In a 28 mm air cylinder this piston must travel exactly 80 mm between two flat stops 108.6 mm apart, driven from either side at up to 8 bar. It carries two lip seals of 22 × 28 × 4 mm, a guide band of 25 × 28 × 5.8 mm, and on each face a rubber stop ring, 20 mm outside and 3 mm thick, of which 1.3 mm must stand proud. A rod with a 10 mm shank and an M8 stud 14 mm long screws into the front face. The rings pass on about 1.5 kN when a full load arrives; 600 pistons are needed a year.

The stops fix the length: 108.6 − 80 = 28.6 mm, less two rings 1.3 mm proud, gives a 26 mm piston. Each face has a 20 mm recess 1.7 mm deep that leaves the 3 mm ring standing as asked.

I turn it from 6061, light for a moving part, and anodise it. The outside, the grooves and the rod's pilot come from one chucking, so they share one axis. At 27.7 mm the metal stays 0.15 mm off the bore all round, and the band does the guiding. The band sits in the middle, with a seal groove 4.5 mm wide on either side, 3 mm from each end.

The rod centres in a pilot 10 mm wide and 2 mm deep, then screws into M8. That hole is blind, with 2.6 mm of metal behind it, so no air can leak along the thread from one side of the piston to the other.

The model, in CadQuery:

```python
"""Piston."""

import math
import cadquery as cq

LEAD = 0.4  # lead-in of holes and shaft ends
PITCH = {3: 0.5, 4: 0.7, 5: 0.8, 6: 1, 8: 1.25, 12: 1}  # ISO metric coarse; M12 is fine


def core(thread):
    """The tap drill of a thread."""
    return math.ceil(round((thread - PITCH[thread]) * 10, 3)) / 10


BORE = 28
ROD_D = 10
ROD_STUD_M = 8
PISTON_D, PISTON_L, PISTON_LAND = 27.7, 26, 3
PISTON_SEAL_ID = 22
PISTON_GROOVE_W = 4.5
BAND_ID = 25
BAND_GROOVE_W = 6
PISTON_PILOT, PISTON_THREAD, PISTON_DRILL = 2, 18, 20  # depths under the front bumper's recess
BUMPER_OD = 20
BUMPER_T = 3
BUMPER_PROUD = 1.3  # all that it can give
BUMPER_RECESS = BUMPER_T - BUMPER_PROUD
SMALL_LEAD = 0.3


def hole(*steps, lead=LEAD):
    """A hole down from z = 0 in steps of (diameter, depth), with a lead-in and a flat floor."""
    outline, top = [(0, 0), (steps[0][0] / 2 + lead, 0)], -lead
    for d, depth in steps:
        outline += [(d / 2, top), (d / 2, -depth)]
        top = -depth
    outline.append((0, top))
    return cq.Workplane("XZ").polyline(outline).close().revolve(360, (0, 0), (0, 1))


def ring(outer, inner, length, z=0):
    """A plain ring that stands on z: a groove's room, or a sleeve."""
    return cq.Workplane("XY", origin=(0, 0, z)).circle(outer / 2).circle(inner / 2).extrude(length)


piston = cq.Workplane("XY").circle(PISTON_D / 2).extrude(PISTON_L).faces("<Z or >Z").edges().chamfer(LEAD)
for z in (PISTON_LAND, PISTON_L - PISTON_LAND - PISTON_GROOVE_W):  # a lip seal for each way
    piston = piston.cut(ring(BORE, PISTON_SEAL_ID, PISTON_GROOVE_W, z))
piston = piston.cut(ring(BORE, BAND_ID, BAND_GROOVE_W, (PISTON_L - BAND_GROOVE_W) / 2))

bumper_recess = hole((BUMPER_OD, BUMPER_RECESS), lead=SMALL_LEAD)
piston = piston.cut(bumper_recess.mirror("XY")).cut(bumper_recess.translate((0, 0, PISTON_L)))

# the rod's pilot and thread are blind, so no air passes the piston
rod_hole = hole(
    (ROD_D, PISTON_PILOT), (ROD_STUD_M, PISTON_THREAD), (core(ROD_STUD_M), PISTON_DRILL), lead=SMALL_LEAD
)
piston = piston.cut(rod_hole.translate((0, 0, PISTON_L - BUMPER_RECESS)))

result = piston
```
